At the elbow of a robot arm, this part takes the joint's turning output and carries the forearm off at a right angle. Nothing but a 4 mm cable runs inside.

Measure from the output's shoulder, on the joint's axis. The output has a rim of 121 mm and a spigot of 107.9 × 13 mm, with six M5 threads 6.5 mm in. The forearm's axis lies 48 mm from the shoulder and starts 74 mm from the joint's axis. Its spigot is 77.9 × 10 mm, with six M4 threads 5 mm in. Both sets lie at 30, 90, 140, 220, 270 and 330°, the first from the forearm's direction, the second from the shoulder's.

Peak torque is 204 N m about the joint's axis. Keep it light: it rides on the arm. Sixty a year.

Since only a cable runs inside, the corner can be a closed hollow shell with no lid. I shape it as a short barrel that runs into a ball of 48 mm radius, with the forearm's branch at the side. The ball turns the load through the corner with an even 6 mm wall.

Such a shape is easy to core and slow to mill, so it is sand-cast in A356, heat-treated, and bored from two sides. The six countersunk holes round each socket are radial, and are drilled with the part turned on an indexing head.

The barrel is 121 mm outside, flush with the output's rim, round a 108 mm socket. There the torque loads each M5 with 204 / (6 × 0.054) ≈ 630 N. The branch is 88 mm outside, with 5 mm round its 78 mm socket. It is the tighter end: the same torque acts as bending and, with the screws at their uneven angles, puts 204 / (3.33 × 0.039) ≈ 1,600 N on the worst M4, or 180 N/mm².

The part in CadQuery (millimetres):

```python
"""Knuckle."""

import cadquery as cq
from math import cos, radians, sin

LEAD_IN = 0.5
CLEARANCE = {4: 4.5, 5: 5.5}
SUNK_HEAD = 2.24  # ISO 10642, times the thread

# A spigot and its socket, locked by six radial countersunk screws; their uneven spacing lets it go together one way only, and their cones clock it.
ELBOW_RADIUS, ELBOW_PLUG = 61, (108, 13, 5)  # plug: diameter, depth, thread
WRIST_PLUG = (78, 10, 4)
CAST_STOCK = 2
LOCK_ANGLES = (30, 90, 140, 220, 270, 330)

BRANCH_RADIUS, BRANCH_LENGTH = 44, 74
KNUCKLE_Z, KNUCKLE_R = 48, 48


def turned(profile):
    """Revolves (radius, height) points about the upright axis."""
    return cq.Workplane("XZ").polyline(profile).close().revolve(360, (0, 0), (0, 1))


def socket(body, frame, radius, plug):
    """The bore, lead-in and screw holes of a socket whose mouth is the frame's z = 0."""
    d, depth, m = plug
    bore = turned([(0, 0), (d / 2 + LEAD_IN, 0), (d / 2, -LEAD_IN), (d / 2, -depth - 0.5), (0, -depth - 0.5)])
    body = body.cut(cq.Workplane(obj=bore.val().moved(frame)))

    hole, head = CLEARANCE[m] / 2, SUNK_HEAD * m / 2
    bottom = -(radius - d / 2 + 1)
    screw = turned([(0, bottom), (hole, bottom), (hole, hole - head), (head, 0), (head, 2), (0, 2)])
    for angle in LOCK_ANGLES:
        spot = (
            frame
            * cq.Location((0, 0, 0), (0, 0, 1), angle)
            * cq.Location((radius - 0.3, 0, -depth / 2), (0, 1, 0), 90)
        )
        body = body.cut(cq.Workplane(obj=screw.val().moved(spot)))
    return body


def knuckle_form(mouth, ball, start, branch_d, branch_length):
    """A short barrel that runs into a ball, with the forearm's branch."""
    lean = radians(24)
    middle = radians((24 + 90) / 2)
    barrel = (
        cq.Workplane("XZ")
        .moveTo(0, KNUCKLE_Z + ball)
        .lineTo(0, start)
        .lineTo(mouth, start)
        .lineTo(mouth, 20)
        .lineTo(ball * cos(lean), KNUCKLE_Z + ball * sin(lean))
        .threePointArc((ball * cos(middle), KNUCKLE_Z + ball * sin(middle)), (0, KNUCKLE_Z + ball))
        .close()
        .revolve(360, (0, 0), (0, 1))
    )
    branch = cq.Workplane("YZ", origin=(0, 0, KNUCKLE_Z)).circle(branch_d / 2).extrude(branch_length)
    return barrel.union(branch)


def make_knuckle():
    """The forearm's elbow: it takes the output of the third joint at z = 0."""
    outside = knuckle_form(ELBOW_RADIUS - 0.5, KNUCKLE_R, 0, 2 * BRANCH_RADIUS, BRANCH_LENGTH)
    room = knuckle_form(ELBOW_PLUG[0] / 2 - CAST_STOCK, KNUCKLE_R - 6, -1, WRIST_PLUG[0] - 2 * CAST_STOCK, BRANCH_LENGTH + 1)
    knuckle = outside.cut(room)
    knuckle = socket(knuckle, cq.Location((0, 0, 0), (1, 0, 0), 180), ELBOW_RADIUS - 0.5, ELBOW_PLUG)
    return socket(knuckle, cq.Location((BRANCH_LENGTH, 0, KNUCKLE_Z), (0, 1, 0), 90), BRANCH_RADIUS, WRIST_PLUG)


result = make_knuckle()
```
